The base of a small indoor contactor hangs on a 35 x 7.5 mm hat rail with 1 mm lips, or takes two M4 pan-head screws, and holds a magnet lying across it; 200,000 are needed a year. With x across, y up from the rail's middle and z out from the back, the magnet's axis is at z = 23: the fixed core (36 high, 11 deep) has its back at x = -19.9 before a cushion 1.5 mm thick, squeezed to 1 mm, the equal armature rests with its back at x = 17.8 and moves 3.1 left, and coil cheeks 24 x 26 stand from x = -14.4 to 3.8. A housing closes it at z = 34, with barbs 3 wide on both sides at y = ±7.5, catching at z = 42.7; a latch 6 wide slides 2.1 in y, its tail passing the floor from y = 13.6, its spring ending at y = 27.8; a 50 N wire tug at z = 45 must not crack it.

The tug puts 50 x 41 / 35 = 59 N on the hooks of one lip. The two upper hooks are each 4.5 mm wide and 2.5 mm thick. With a 2.8 mm lever they see about 18 MPa, which glass-filled PA6 carries easily. Moulding forms hooks, seats and snap tabs in one piece, with side slides for the hooks and eyes.

The upper slot is 3.3 mm deep so that the base can hang and swing in; the lower noses reach 1.2 mm and are chamfered. The back is cored between ribs to keep the walls even.

Ribs hold the core with 0.1 mm play per side and guide the armature with 0.2 mm. Two more ribs stop the armature at rest. Ramps at 20 degrees lead the magnet in from the front. Four tabs, 1 mm thick and 10.4 mm long, snap over the housing's barbs. A collar round the latch's slot gives its barbs an edge to catch.

The model, in FreeCAD:

```python
"""Base."""

import math

import FreeCAD as App
import Part
from FreeCAD import Vector

WIDTH = 45
HEIGHT = 58
BODY_Y = 22.2
FLANGE_Z = 7
SEAM_Z = 34
SIDE = WIDTH / 2
WALL, RIB, CORNER = 1.5, 1.2, 0.6
PLAY = 0.2
DRAFT = 0.6
BOTH = (1, -1)
FIX_X, FIX_Y, FIX_D, FIX_HEAD = 17.5, 25.3, 4.3, 8.3  # room for two M4 pan head screws, ISO 7045, on a diagonal
FIXINGS = [(-s * FIX_X, s * FIX_Y) for s in BOTH]
LINK_HOLES, LINK_D, LINK_DEPTH = [(20.9, 2), (-19.8, 2)], 2, 3  # blind holes in the sides of the foot
RAIL_Y, RAIL_Z = 17.6, 4
HOOK_Y, HOOK_Z, SLOT_Y = 16.4, 2.5, 19.7
NOSE_Z, NOSE_RAMP = 2.8, 1.9
HOOK_X, BACK_RIB_X = 18, 14
PLATE_Z = FLANGE_Z - WALL
LATCH_X = 3
LATCH_Y = 17.3
LATCH_TRAVEL = 2.1
LATCH_TOE = 4
LATCH_TAIL = 13.6
COLLAR_Z = 12.5
TAB_T, TAB_L, TAB_BAR = 1, 10.4, 1.6
BARB_W = 3
BARB_L = 1.8
BASE_TAB_Y = 7.5
BASE_TAB_W = 6.6
PITCH = 8.6
BAY = PITCH - RIB
CELL_Y = 13
STROKE = 3.1
MAGNET_Z, CORE_X, CORE_Y, STACK = 23, -19.9, 18, 11
YOKE = 5.5
LEG = 11.8
POLE_X = CORE_X + YOKE + LEG
ARMATURE_X = POLE_X + STROKE + LEG + YOKE
CORE_REAR, CORE_FRONT = MAGNET_Z - STACK / 2, MAGNET_Z + STACK / 2
CUSHION_L = 22
SEAT_RIBS, SADDLE_Y, RAMP_H, RAMP_ANGLE = (6.5, 13.5), 8.5, 2.5, 20
BOBBIN_L = 18.2
TUBE = 1.2
BUILD = 6
TAPE_T = 0.1
BOBBIN_X = CORE_X + YOKE + BOBBIN_L / 2
BOBBIN_END = BOBBIN_X + BOBBIN_L / 2
CHEEK_RISE = TUBE + BUILD + TAPE_T + PLAY
UP = Vector(0, 0, 1)


def span(middle, size):
    return middle - size / 2, middle + size / 2


def rectangle(x, y, z, radius=0):
    """A level rectangular wire over the spans x and y, with rounded corners if a radius is given."""
    (x0, x1), (y0, y1) = x, y
    if not radius:
        return Part.makePolygon([Vector(x0, y0, z), Vector(x1, y0, z), Vector(x1, y1, z), Vector(x0, y1, z),
                                 Vector(x0, y0, z)])
    x0, x1, y0, y1 = x0 + radius, x1 - radius, y0 + radius, y1 - radius
    arcs = [Part.makeCircle(radius, Vector(cx, cy, z), UP, start, start + 90)
            for cx, cy, start in ((x1, y0, 270), (x1, y1, 0), (x0, y1, 90), (x0, y0, 180))]
    edges = []
    for i in range(4):
        edges += [arcs[i - 1], Part.makeLine(arcs[i - 1].Vertexes[1].Point, arcs[i].Vertexes[0].Point)]
    return Part.Wire(edges)


def block(x, y, z, angle=DRAFT, radius=0):
    """A wall or rib over the spans x and y, which narrows from its root z[0] to z[1]."""
    (x0, x1), (y0, y1) = sorted(x), sorted(y)
    inset = abs(z[1] - z[0]) * math.tan(math.radians(angle))
    root = rectangle((x0, x1), (y0, y1), z[0], radius)
    tip = rectangle((x0 + inset, x1 - inset), (y0 + inset, y1 - inset), z[1], radius - inset if radius else 0)
    return Part.makeLoft([root, tip], True, True)


def pocket(x, y, z, angle=DRAFT, radius=0):
    """A pocket over the spans x and y, which widens from its floor z[0] to z[1]."""
    return block(x, y, z, -angle, radius)


def latch_tab(side, y, width, root, way, eyes):
    """A springy tab, flush with a side face, with an eye for each barb of the housing."""
    x = (side * (SIDE - TAB_T), side * SIDE)
    tip, catch = root + way * TAB_L, root + way * (TAB_L - TAB_BAR)
    section = [(x[0], root), (x[1], root), (x[1], tip), (x[0] + side * 0.15, tip), (x[0], root)]
    wire = Part.makePolygon([Vector(px, y - width / 2, pz) for px, pz in section])
    tab = Part.Face(wire).extrude(Vector(0, width, 0))
    for eye in eyes:
        tab = tab.cut(pocket(x, span(eye, BARB_W + 2 * PLAY), (catch, catch - way * (BARB_L + PLAY)), 0))
    return tab


inner_x, inner_y, rim_y = SIDE - WALL, BODY_Y - WALL, HEIGHT / 2 - RIB
groove = LATCH_X + PLAY

edge = [(HEIGHT / 2 - 0.1, 0), (HEIGHT / 2, FLANGE_Z), (BODY_Y + 0.2, FLANGE_Z), (BODY_Y - 0.1, SEAM_Z)]
outline = edge + [(-y, z) for y, z in reversed(edge)] + edge[:1]
base = Part.Face(Part.makePolygon([Vector(-SIDE, y, z) for y, z in outline])).extrude(Vector(WIDTH, 0, 0))
base = base.makeFillet(CORNER, [e for e in base.Edges if abs(e.CenterOfMass.y) > FIX_Y and e.CenterOfMass.z > 1])
base = base.cut(block((-inner_x, inner_x), (-inner_y, inner_y), (SEAM_Z, FLANGE_Z), radius=WALL))

# Rail channel: a deep slot above, a short nose with a lead-in below
slot_r = (RAIL_Z - HOOK_Z) / 2
channel = [(SLOT_Y - slot_r, RAIL_Z), (-RAIL_Y, RAIL_Z), (-RAIL_Y, NOSE_Z), (-HOOK_Y, NOSE_Z), (-HOOK_Y, HOOK_Z),
           (-HOOK_Y - NOSE_RAMP, 0), (HOOK_Y, 0), (HOOK_Y, HOOK_Z), (SLOT_Y - slot_r, HOOK_Z)]
points = [Vector(-SIDE, y, z) for y, z in channel]
slot_end = Part.Arc(points[-1], Vector(-SIDE, SLOT_Y, HOOK_Z + slot_r), points[0]).toShape()
base = base.cut(Part.Face(Part.Wire([Part.makePolygon(points), slot_end])).extrude(Vector(WIDTH, 0, 0)))
base = base.cut(pocket((-HOOK_X, HOOK_X), (-RAIL_Y, SLOT_Y), (RAIL_Z, 0)))
for s in BOTH:
    for y, z in LINK_HOLES:
        base = base.cut(Part.makeCylinder(LINK_D / 2, LINK_DEPTH, Vector(s * SIDE, y, z), Vector(-s, 0, 0)))

# The back is cored out between ribs
upper, middle, lower = (SLOT_Y + RIB, rim_y), (WALL - HOOK_Y, HOOK_Y - WALL), (-rim_y, -RAIL_Y - WALL)
for s in BOTH:
    for y in (upper, middle, lower):
        base = base.cut(pocket((s * (groove + RIB), s * BACK_RIB_X), y, (PLATE_Z, 0), radius=CORNER))
        base = base.cut(pocket((s * (BACK_RIB_X + RIB), s * HOOK_X), y, (PLATE_Z, 0), radius=CORNER))
    for y in ((BODY_Y + 0.7, rim_y), middle, (-rim_y, -BODY_Y)):
        base = base.cut(pocket((s * (BACK_RIB_X + RIB), s * inner_x), y, (PLATE_Z, 0), radius=CORNER))
for y in (lower, (middle[0], LATCH_TAIL - LATCH_TOE - WALL)):
    base = base.cut(pocket((-groove, groove), y, (PLATE_Z, 0), radius=CORNER))

# Groove and collar of the rail latch
base = base.fuse(block((-groove - RIB, groove + RIB), (LATCH_TAIL - RIB, inner_y), (FLANGE_Z, COLLAR_Z)))
base = base.cut(pocket((-groove, groove), (LATCH_TAIL - LATCH_TOE - PLAY, rim_y), (PLATE_Z, 0)))
base = base.cut(pocket((-groove, groove), (LATCH_TAIL, LATCH_Y + LATCH_TRAVEL), (PLATE_Z, COLLAR_Z)))

# Fixing holes
for s, (x, y) in zip(BOTH, FIXINGS):
    base = base.fuse(block(span(x, BAY), span(y, FIX_D + 2 * RIB), (PLATE_Z, 0)))
    base = base.cut(pocket(span(x, FIX_D), span(y, FIX_D), (FLANGE_Z, 0), radius=1.7))
    base = base.fuse(block(span(x, FIX_HEAD), (y - s * (FIX_HEAD / 2 + WALL), s * (inner_y + 0.5)),
                           (FLANGE_Z, SEAM_Z)))
flute_h = SEAM_Z - FLANGE_Z
for x, y in FIXINGS:
    base = base.cut(Part.makeCone(FIX_HEAD / 2, FIX_HEAD / 2 + flute_h * math.tan(math.radians(DRAFT)), flute_h,
                                  Vector(x, y, FLANGE_Z)))

# Further holes, and a dimple, in each flange
for x, y in [(x, s * FIX_Y) for x in (-FIX_X / 2, 0) for s in BOTH] + [(-FIX_X, -FIX_Y)]:
    base = base.cut(Part.makeCylinder(1.5, WALL, Vector(x, y, PLATE_Z)))
slot_w, slot_x = 3.3, FIX_X + 0.5
y0, y1 = span(FIX_Y + 0.3, 4.2 - slot_w)
slot = Part.Wire([
    Part.makeCircle(slot_w / 2, Vector(slot_x, y1, PLATE_Z), UP, 0, 180),
    Part.makeLine(Vector(slot_x - slot_w / 2, y1, PLATE_Z), Vector(slot_x - slot_w / 2, y0, PLATE_Z)),
    Part.makeCircle(slot_w / 2, Vector(slot_x, y0, PLATE_Z), UP, 180, 360),
    Part.makeLine(Vector(slot_x + slot_w / 2, y0, PLATE_Z), Vector(slot_x + slot_w / 2, y1, PLATE_Z)),
])
base = base.cut(Part.Face(slot).extrude(Vector(0, 0, WALL)))
for s in BOTH:
    base = base.cut(Part.makeCylinder(1.1, CORNER, Vector(FIX_X / 2, s * FIX_Y, FLANGE_Z - CORNER)))

# Seats of core and cushion, guides and back stops of the armature and saddles of the bobbin
for s in BOTH:
    for x, play in [(-x, 0) for x in SEAT_RIBS] + [(x, PLAY) for x in SEAT_RIBS]:
        base = base.fuse(block(span(x, WALL), (s * (CORE_Y - 2), s * (inner_y + 0.5)), (FLANGE_Z, CORE_FRONT)))
        base = base.cut(pocket(span(x, 2), (s * CELL_Y, s * (CORE_Y + (PLAY + play) / 2)),
                               (CORE_REAR - play, CORE_FRONT)))
    base = base.fuse(block((-inner_x - 0.5, CORE_X - 0.3), span(s * (CUSHION_L / 2 + 0.8), WALL),
                           (FLANGE_Z, CORE_FRONT)))
    base = base.fuse(block((-inner_x - 0.5, BOBBIN_END + 2.5), span(s * SADDLE_Y, WALL), (FLANGE_Z, CORE_REAR)))
    base = base.cut(pocket((BOBBIN_END - BOBBIN_L - PLAY, BOBBIN_END), span(s * SADDLE_Y, 2),
                           (CORE_REAR - CHEEK_RISE, CORE_REAR)))
    base = base.fuse(block((ARMATURE_X - 0.1, inner_x + 0.5), span(s * SADDLE_Y, WALL), (FLANGE_Z, CORE_FRONT)))

# Ramps lead cushion, cores and bobbin into their seats
base = base.cut(pocket((-inner_x + 0.1, CORE_X), span(0, CUSHION_L), (SEAM_Z - RAMP_H, SEAM_Z), RAMP_ANGLE / 2))
base = base.cut(pocket((CORE_X, ARMATURE_X), span(0, 2 * CORE_Y), (CORE_FRONT - RAMP_H, CORE_FRONT), RAMP_ANGLE))
base = base.cut(pocket((BOBBIN_END - BOBBIN_L, BOBBIN_END), span(0, 2 * SADDLE_Y + 2),
                       (CORE_REAR - RAMP_H, CORE_REAR), RAMP_ANGLE))

# Latch tabs, and a notch at each corner of the seam
for side in BOTH:
    for s in BOTH:
        base = base.fuse(latch_tab(side, s * BASE_TAB_Y, BASE_TAB_W, SEAM_Z, 1, [s * BASE_TAB_Y]))
        base = base.cut(pocket((side * (SIDE - 2), side * SIDE), (s * (BODY_Y - 0.6), s * BODY_Y),
                               (SEAM_Z - 1.8, SEAM_Z), 0))

result = base.removeSplitter()
Part.show(result)
```
